One finger of a two-finger gripper is pushed by a wire and has to move its partner by the same angle the other way. All sizes are from its pivot: forward to the tip, outward away from the partner.

- Pivot: a 2 mm screw, in a mouth 6.3 mm high.
- Partner: pivot 9 mm inward, of the same thickness, driven by this finger without slip.
- Wire: 1.2 mm thick with a double bend at its end, of 2.4 mm radius at the wire's middle, hooked in parallel to the pivot 3.5 mm forward and 11 mm outward, centred 1.7 mm above mid-height. It must thread through by hand.
- Grip point 23 mm forward. The tips must meet, and open to at least 25 mm between them.
- The wire pushes with 10 N, 22 N at stall. Half of the torque goes to the partner.
- Small objects up to 30 g, indoors.
- 400 a year.

Teeth round the pivot move the partner without another part. With axes 9 mm apart, module 1 gives nine teeth to the full circle; four are enough for the swing. The partner takes 10 × 11 / 2 = 55 N mm, or 12.2 N at the 4.5 mm pitch radius. Taken at a tooth's tip, that puts 6 × 12.2 × 2.1 / (6 × 1.3²) = 15 MPa in its root, and about 33 at stall, where PLA bears about 50.

So the finger is PLA, printed flat and solid, with the teeth lying in the layers. It is 6 mm thick, which leaves 0.3 mm of play in the mouth. The pivot hole is drilled to 2.05 mm.

The finger curves outward and back in, so that it clears an object behind the tip at 25 mm.

The wire's tab is 2.6 mm thick and flush with the top, which goes on the print bed, so it needs no support. Its 1.4 mm hole is flared by 0.7 mm on both sides. That leaves a 1.2 mm land for the bends to thread through. Across it a bend takes up 3 − √(1.8² − 0.6²) = 1.30 mm, so a 1.3 mm hole would have nothing to spare, and holes print smaller still. This one is therefore drilled to 1.4 mm after printing, which leaves 0.1 mm for the wire to go through by hand.

CAD program (FreeCAD, mm):

```python
"""Driven finger."""

import math
import FreeCAD as App
import Part
from FreeCAD import Vector

PIVOT_HOLE = 2.05
FINGER_T, FINGER_L, TAB_T, TAB_D = 6, 25, 2.6, 5.6
TAB_AT, TAB_HOLE, TAB_FLARE = (-3.5, -11), 1.4, 0.7  # drilled; the rod bears on a short land, flared on both sides so that its bends, 1.3 across it, thread through
MODULE, TEETH, PRESSURE, BACKLASH, ADDENDUM, DEDENDUM = 1, 9, 25, 0.15, 0.95, 1.15  # toothed finger roots: contact ratio 1.2, and 1.16 with the pivots' play
KNUCKLE_Y = MODULE * TEETH / 2
Z = Vector(0, 0, 1)


def line(a, b):
    return Part.LineSegment(a, b).toShape()


def arc(a, b, c):
    return Part.Arc(a, b, c).toShape()


def tooth_outline():
    """One involute tooth along +x."""
    pitch_r, angle = MODULE * TEETH / 2, math.radians(PRESSURE)
    base_r, tip_r = pitch_r * math.cos(angle), pitch_r + ADDENDUM * MODULE
    involute = lambda a: math.tan(a) - a
    half = lambda r: (math.pi * MODULE - BACKLASH) / (4 * pitch_r) + involute(angle) - involute(math.acos(min(base_r / r, 1)))
    flank = [Vector(r * math.cos(half(r)), r * math.sin(half(r)), 0) for r in (base_r, pitch_r + 0.2 * MODULE, tip_r)]
    other = [Vector(p.x, -p.y, 0) for p in flank]
    return Part.Face(Part.Wire([
        line(other[0], Vector(0, 0, 0)),
        line(Vector(0, 0, 0), flank[0]),
        arc(*flank),
        line(flank[-1], other[-1]),
        arc(*reversed(other)),
    ]))


def finger_body(teeth_at):
    """The finger about its pivot, with teeth at the given angles. Forward is -x, outward is -y."""
    heel, tip = Vector(1, -3.1, 0), Vector(-FINGER_L, -2.8, 0)
    tip_top, tip_in = Vector(-FINGER_L, -0.2, 0), Vector(-FINGER_L + 2, -0.5, 0)
    root = Vector(-2.5, -1, 0)
    outline = Part.Face(Part.Wire([
        arc(heel, Vector(-12, -7.8, 0), tip),
        line(tip, tip_top),
        line(tip_top, tip_in),
        arc(tip_in, Vector(-12.5, -4.8, 0), root),
        line(root, heel),
    ]))
    up = Vector(0, 0, FINGER_T)
    # The knuckle's seam lies inside the finger
    knuckle = Part.makeCylinder(KNUCKLE_Y - DEDENDUM * MODULE, FINGER_T).rotated(Vector(0, 0, 0), Z, -120)
    tooth = tooth_outline().extrude(up)
    teeth = [tooth.rotated(Vector(0, 0, 0), Z, angle) for angle in teeth_at]
    body = outline.extrude(up).multiFuse([knuckle] + teeth).removeSplitter()
    body = body.cut(Part.makeCylinder(PIVOT_HOLE / 2, FINGER_T))
    return body.translated(Vector(0, 0, -FINGER_T / 2))


finger = finger_body([90 + 360 / TEETH * k for k in (-1.5, -0.5, 0.5, 1.5)])

# Drive tab, flush with the top
x, y = TAB_AT
r, z = TAB_D / 2, FINGER_T / 2 - TAB_T
a, b = Vector(x - r, y + 6.6, z), Vector(x - r, y, z)
c, d = Vector(x + r, y, z), Vector(x + r, y + 6.6, z)
tab = Part.Face(Part.Wire([line(a, b), arc(b, Vector(x, y - r, z), c), line(c, d), line(d, a)]))
tab = tab.extrude(Vector(0, 0, TAB_T))
tab = tab.cut(Part.makeCylinder(TAB_HOLE / 2, TAB_T, Vector(x, y, z)))
finger = finger.fuse(tab).removeSplitter()

rims = [e for e in finger.Edges if isinstance(e.Curve, Part.Circle) and abs(e.Curve.Radius - TAB_HOLE / 2) < 0.01]
finger = finger.makeChamfer(TAB_FLARE, rims)

corner = Vector(x - r, y + 4, FINGER_T / 2 - TAB_T / 2)
finger = finger.makeFillet(1, [min(finger.Edges, key=lambda e: e.CenterOfMass.distanceToPoint(corner))])

result = finger
Part.show(result)
```
